- Catches 0.8 mm solder wire as it leaves a feeder's wheel and roller, and leads it into a tube.
- Datum: inside face of the feeder frame's floor, z = 0; the wire's line is the axis.
- The frame's floor is 2 mm sheet with a Ø5.1 hole on the axis.
- Wheel and roller pinch the wire at z = 45. The wheel is Ø20, its centre 10.1 mm to one side; the roller is Ø13, its centre 6.4 mm to the other.
- Tube: PTFE, 2 mm outside, 1.2 mm bore. It comes from below through a bored M5 fitting whose 8 mm thread passes the frame's floor.
- The wire arrives cut off and slightly bent at every reel change, and must thread itself.
- Push on the wire: 24 N peak, at about 60 mm/s. Flux dust, room temperature.
- Make 300 a year.

Soft wire buckles where nothing holds it, so the guide must reach up between wheel and roller. It is 36 mm long and ends 9 mm below the pinch. Its top tapers from Ø8 to Ø4.5 and clears the wheel by 1.9 mm.

A 60° funnel, 3.5 mm wide, catches a bent end. Below it the bore is 1.1 mm, smaller than the tube's 1.2 mm. Only the top 10 mm has this fine bore. From below, a 2.2 mm hole lets the tube run right up to it, which also spares a drill 36 mm deep. The tube has 0.1 mm of play to each side in that hole, so its rim can stand 0.05 mm into the wire's way and catch a cut end. Before the tube goes in, the bore at its upper end must be countersunk to Ø1.6, which keeps the rim at least 0.15 mm clear.

The M5 fitting screws into the guide's foot through the frame, with 6 mm of thread engaged, and clamps the guide to the floor. No other fastener is needed.

Acetal slides well on solder and does not scrape it. At this quantity the guide is turned from rod.

CAD program (build123d, mm):

```python
"""Outlet guide. The tube's fitting is screwed into its foot, through the frame."""

import math
from build123d import *

PITCH = {3: 0.5, 4: 0.7, 5: 0.8, 6: 1, 8: 1.25}  # ISO coarse threads
TUBE_SOCKET = 2.2
FITTING_THREAD = 8
GUIDE_D = 8
OUTLET_L = 36
DOWN = (Align.CENTER, Align.CENTER, Align.MAX)
CUT = Mode.SUBTRACT


def spots(face, level, points=((0, 0),)):
    """Places on a face such as "-y", their z pointing out of it; points give the other two coordinates."""
    k = "xyz".index(face[1])
    out = [(1 if face[0] == "+" else -1) * (i == k) for i in range(3)]
    return [Plane((*p[:k], level, *p[k:]), (0, 1, 0) if k == 0 else (1, 0, 0), out).location for p in points]


def outline(points, plane=Plane.XY):
    """A closed sketch; a third number rounds that corner."""
    area = sum(a[0] * b[1] - b[0] * a[1] for a, b in zip(points, points[1:] + points[:1]))
    with BuildSketch(plane) as sketch:
        Polygon(*[p[:2] for p in (points if area > 0 else points[::-1])], align=None)
        for radius in sorted({p[2] for p in points if len(p) > 2 and p[2]}):
            fillet([v for v in sketch.vertices() if any(p[2:] == (radius,) and math.dist(p[:2], (v.X, v.Y)) < 1e-4 for p in points)], radius)
    return sketch.sketch


def lathe(profile, mode=Mode.ADD):
    """Revolves (radius, z) points about z."""
    revolve(outline(profile, Plane.XZ), Axis.Z, mode=mode)


def drill(places, d, depth):
    with Locations(*places):
        Cylinder(d / 2, depth, align=DOWN, mode=CUT)


def tap(places, m, depth, blind=False):
    drill(places, m, depth)
    if blind:
        drill(places, m - PITCH[m], depth + 3 * PITCH[m])


def turned(profile):
    """A solid of revolution from its outside, given from the top down."""
    lathe([(0, profile[0][1]), *profile, (0, profile[-1][1])])


OUTLET_BORE, OUTLET_LAND, OUTLET_MOUTH, OUTLET_THREAD = 1.1, 10, 3.5, FITTING_THREAD - 0.5
OUTLET_GUIDE = [(2.25, OUTLET_L), (GUIDE_D / 2, OUTLET_L - 6), (GUIDE_D / 2, 0)]

r = OUTLET_MOUTH / 2
with BuildPart() as guide:
    turned(OUTLET_GUIDE)
    drill(spots("+z", OUTLET_L), OUTLET_BORE, OUTLET_LAND)
    lathe([(0, OUTLET_L), (r, OUTLET_L), (0, OUTLET_L - r / math.tan(math.radians(30)))], CUT)  # catches the wire's end
    drill(spots("-z", 0), TUBE_SOCKET, OUTLET_L - OUTLET_LAND)
    tap(spots("-z", 0), 5, OUTLET_THREAD, blind=True)

result = guide.part
```
